A signal cable, 8 mm thick, follows a fork carriage up and down beside the lift chains. It needs a pulley of its own on the chains' shaft.

The shaft is zinc-plated steel, 30 mm in diameter, and doesn't turn. Two retaining rings on it leave at least 16.4 mm between them. The cable must hang on the same lines as the chains, 50 mm in front of and behind the shaft's centre, so that it moves exactly as they do. A fixed bar, 16 mm thick, passes over the pulley with its centre 72 mm above the shaft's.

The cable pulls with less than 50 N and can go slack for a moment when the forks land on something. It must not jump off then. The pulley turns at up to 16 rpm, indoors, and nobody will grease it. One per truck, 200 a year.

With so little load and speed, the pulley can run straight on the shaft if its material slides dry. Acetal does, so there is no bearing to fit. The bore is 30.2 mm, and the 16 mm width leaves at least 0.4 mm between the rings.

The groove's root is 92 mm in diameter. With half the cable's 8 mm added, its centre runs at 50 mm radius, in line with the chains. The groove is 9 mm wide, so the cable has 0.5 mm on each side.

The rims are tall on purpose. At 118 mm diameter they come within 72 − 8 − 59 = 5 mm of the fixed bar. An 8 mm cable can't pass that gap, so it stays in its groove when slack.

At 200 a year I turn the pulley from rod. A mould wouldn't pay at that number.

The model, in CadQuery:

```python
"""Cable pulley, centred on the origin. Z runs along the shaft, which lies level in the truck."""

import cadquery as cq

SHEAVE_SHAFT_D = 30
PULLEY_W = 16

PULLEY_OD, PULLEY_GROOVE, PULLEY_ROOT, PULLEY_BORE = 118, 9, 92, SHEAVE_SHAFT_D + 0.2  # a slack cable cannot pass between the rims and the fixed bar


def make_ring(bore, outside, width):
    return cq.Workplane("XY").circle(outside / 2).circle(bore / 2).extrude(width)


pulley = (
    cq.Workplane("XY")
    .workplane(offset=-PULLEY_W / 2)
    .circle(PULLEY_OD / 2)
    .circle(PULLEY_BORE / 2)
    .extrude(PULLEY_W)
    .cut(make_ring(PULLEY_ROOT, PULLEY_OD + 2, PULLEY_GROOVE).translate((0, 0, -PULLEY_GROOVE / 2)))
)

result = pulley
```
